After winding, each stator slot of a servo motor must be closed toward the rotor. This piece does that. Radii are from the motor's axis.

- The slot's top is at radius 21.6, behind tooth tips that leave a 2 mm mouth. The stator's bore is at radius 20.2, and nothing may reach it.
- The slot is 70 mm long, and 4.0 mm wide at its top. It widens outward between flanks 20° apart and has a 0.25 mm liner on both flanks.
- The piece is pushed in endwise over the finished coil and holds the wires back.
- Between copper and iron the surface path must be at least 3 mm, on a 325 V DC bus.
- About 120 °C, then resin.
- 18,000 a year.

A flat strip would close the mouth but leave a short path round its edges. I make a U instead, with its back to the mouth and its legs inside the liner's. The legs reach radius 25.1, so they overlap the liner by 3.5 mm and copper has at least that far to creep round the legs' edges.

The back is rounded to 2 mm radius. It settles between the tooth tips and stays 1.3 mm outside the stator's bore. The legs follow the slot's flanks, with 0.03 mm left for resin.

It is PET film, 0.35 mm thick, because it has to be pushed 70 mm over the wires without buckling. PET's limit is about 130 °C, close to the slot's 120 °C. A steel-rule die cuts the blank, which is then formed hot. At 76 mm long it stands out 3 mm at each end, so round its end copper has 3 + 0.35 = 3.35 mm to creep to the iron. Standing out 2 mm, it would leave only 2.35 mm, 0.65 mm short of the 3 mm needed.

Two neighbours have to follow. The liner stands out 2 mm, which leaves copper only 2.25 mm round its end; I'm asking its designer to make it 76 mm long too, for 3.25 mm. The coil spreads wider than the lined slot, and its wrap begins, 2.5 mm from the iron; I'm asking the coil's designer to start both at 3.5 mm, or they foul the wedge and the longer liner.

CAD program (CadQuery, mm):

```python
"""Slot wedge. Its round back closes the slot's mouth, and its legs lap the liner's."""

from math import cos, radians, sin, tan
import cadquery as cq

SHEETS = 140
SHEET_T = 0.5
STACK_L = SHEETS * SHEET_T
SLOTS = 18
TOOTH_W = 3.6
SLOT_TOP = 21.6
SLOT_BOTTOM = 34.2
SLOT_PITCH = 360 / SLOTS
LINER_T, LINER_OVERHANG, RESIN = 0.25, 3, 0.03  # liner and wedge must both stand out this far, to keep copper 3 mm of surface from the iron
WEDGE_T, WEDGE_LAP, WEDGE_R = 0.35, 3.5, 2  # a U whose legs lie inside the liner's
WEDGE_CENTRE = (WEDGE_R + TOOTH_W / 2 + LINER_T + RESIN) / sin(radians(SLOT_PITCH / 2))


def polar(radius, angle):
    return radius * cos(radians(angle)), radius * sin(radians(angle))


def slot_half_width(x, inset=0):
    """Half the width of a slot at x; the teeth have parallel flanks."""
    half = radians(SLOT_PITCH / 2)
    return x * tan(half) - (TOOTH_W / 2 + inset) / cos(half)


def wedge_room(inset, end):
    """What lies inside the wedge's outer face, less inset, out to x = end."""
    (x, y), half = polar(WEDGE_R - inset, 90 + SLOT_PITCH / 2), slot_half_width(end, LINER_T + RESIN + inset)
    return (
        cq.Workplane("XY")
        .moveTo(WEDGE_CENTRE + x, y)
        .threePointArc((WEDGE_CENTRE - WEDGE_R + inset, 0), (WEDGE_CENTRE + x, -y))
        .lineTo(end, -half)
        .lineTo(end, half)
        .close()
    )


wedge_l = STACK_L + 2 * LINER_OVERHANG
wedge = (
    wedge_room(0, SLOT_TOP + WEDGE_LAP)
    .extrude(wedge_l)
    .cut(wedge_room(WEDGE_T, SLOT_BOTTOM).extrude(wedge_l))
)

result = wedge
```
